In a robot arm's two largest joints, this part carries the gear's output to the next housing. Peak torque is 841 N m, but the brake can put 1,440 on it. We build 400 a year.

Datum is the next housing's port face. The port is 188 across, with a 140 bore, 6 deep. Twelve M6 hexagon bolts with 12 mm captive washers stand in it on a 158 circle, at 15° and every 30° on. They are in place before the joint is hung, and give 11 kN each. A groove on that circle, 8.2 wide, runs from 146 to 156° for an 8 mm stop pin. Once the pin is at 156°, an M5 set screw through the port's wall crosses the groove behind it and bars its way back to 146°.

The gear's output face lies 16 above the datum, 118 across, with a 60 bore and twelve M8 threads on a 100 circle. A cable tube is pressed through the middle, on 33. A V-ring seal needs a 118 seat. The joint's own housing begins at 17.5, and only that gap admits a spanner.

Bolts that already stand in the port rule out plain holes. Each bolt gets a keyhole: a 13 mm opening passes the washer, and a 6.6 mm slot leads 10° back to the bolt's seat. The joint drops on, turns and is tightened through the gap. The slots are curved along the 158 circle, on which the bolts travel. The circle bows 0.3 mm from a straight slot halfway, and a 6 mm bolt has only 0.3 mm a side in 6.6, so in straight slots the turn could bind.

Friction carries the torque: 12 x 11,000 N x 0.15 x 0.079 m = 1,560 N m, above the brake's 1,440. An 8 mm hole at 156° holds the stop pin. It lies between a keyhole and the next slot, with over 4 mm of metal on each side.

The part is turned from 6061-T6, because nearly every face is round and must run true. The disc is 188 across and 9 thick. A spigot of 139.88, 4 high, centres it in the port. The 118 hub rises 7 more to the gear and is the seal's seat. A 2.5 mm pilot enters the gear's bore with 0.04 play. Twelve 9 mm holes take the gear's screws. The keyholes are milled.

CAD program (CadQuery, mm):

```python
"""Large output flange."""

import math
import cadquery as cq

SLIP = 0.04
PORT_PLAY = 0.12
EDGE = 0.5
SPIGOT = 4
GEAR_PILOT = 2.5

# J1 and J2; z runs from the output flange's outer face to the cap, x toward the side port
d, ring, pilot = 188, 9, 140
n, pcd, twist = 12, 158, 10
free = 6.6  # M6
washer = 12  # DIN 6900 bolts with a captive washer
lock, lock_bolt = 8, 4
out_d, out_pcd, out_pilot, hub = 118, 100, 60, 7
out_free = 9  # M8
tube_seat = 33

output = ring + hub  # the gear's output face
bolts = [(k + 0.5) * 360 / n for k in range(n)]
lock_at = bolts[lock_bolt] + 0.7 * 360 / n  # the lock pin, between a keyhole and the next bolt
keyhole_d = washer + 1


def polar(r, angle):
    return (r * math.cos(math.radians(angle)), r * math.sin(math.radians(angle)))


def outline(rows):
    """The corners of a turned section. A row is (r, z) or (r, z, chamfer)."""
    points = []
    for before, row, after in zip([rows[-1], *rows], rows, [*rows[1:], rows[0]]):
        if len(row) == 3:
            for other in (before, after):
                share = row[2] / math.dist(row[:2], other[:2])
                points.append((row[0] + (other[0] - row[0]) * share, row[1] + (other[1] - row[1]) * share))
        else:
            points.append(row)
    return points


bore, spigot, gear_pilot = tube_seat / 2, (pilot - PORT_PLAY) / 2, (out_pilot - SLIP) / 2
flange_rows = [
    (bore, 0, EDGE), (spigot - 5, 0), (spigot - 5, -SPIGOT, EDGE), (spigot, -SPIGOT, EDGE), (spigot, 0),
    (d / 2, 0, EDGE), (d / 2, ring, EDGE), (out_d / 2, ring), (out_d / 2, output, EDGE),
    (gear_pilot, output), (gear_pilot, output + GEAR_PILOT, EDGE), (bore, output + GEAR_PILOT, EDGE),
]

flange = cq.Workplane("XZ").polyline(outline(flange_rows)).close().revolve(360, (0, 0, 0), (0, 1, 0))

# curved, as the bolts travel
inner, outer = (pcd - free) / 2, (pcd + free) / 2
for screw in bolts:
    middle, head = screw + twist / 2, screw + twist
    slot = (
        cq.Workplane("XY")
        .moveTo(*polar(inner, head))
        .threePointArc(polar(inner, middle), polar(inner, screw))
        .tangentArcPoint(polar(outer, screw), relative=False)
        .threePointArc(polar(outer, middle), polar(outer, head))
        .close()
        .extrude(output)
    )
    keyhole = cq.Workplane("XY").moveTo(*polar(pcd / 2, head)).circle(keyhole_d / 2).extrude(output)
    flange = flange.cut(slot.union(keyhole))

lock_hole = cq.Workplane("XY").moveTo(*polar(pcd / 2, lock_at)).circle(lock / 2).extrude(output)
out_holes = cq.Workplane("XY").polarArray(out_pcd / 2, 0, 360, n).circle(out_free / 2).extrude(output)

result = flange.cut(lock_hole).cut(out_holes)
```
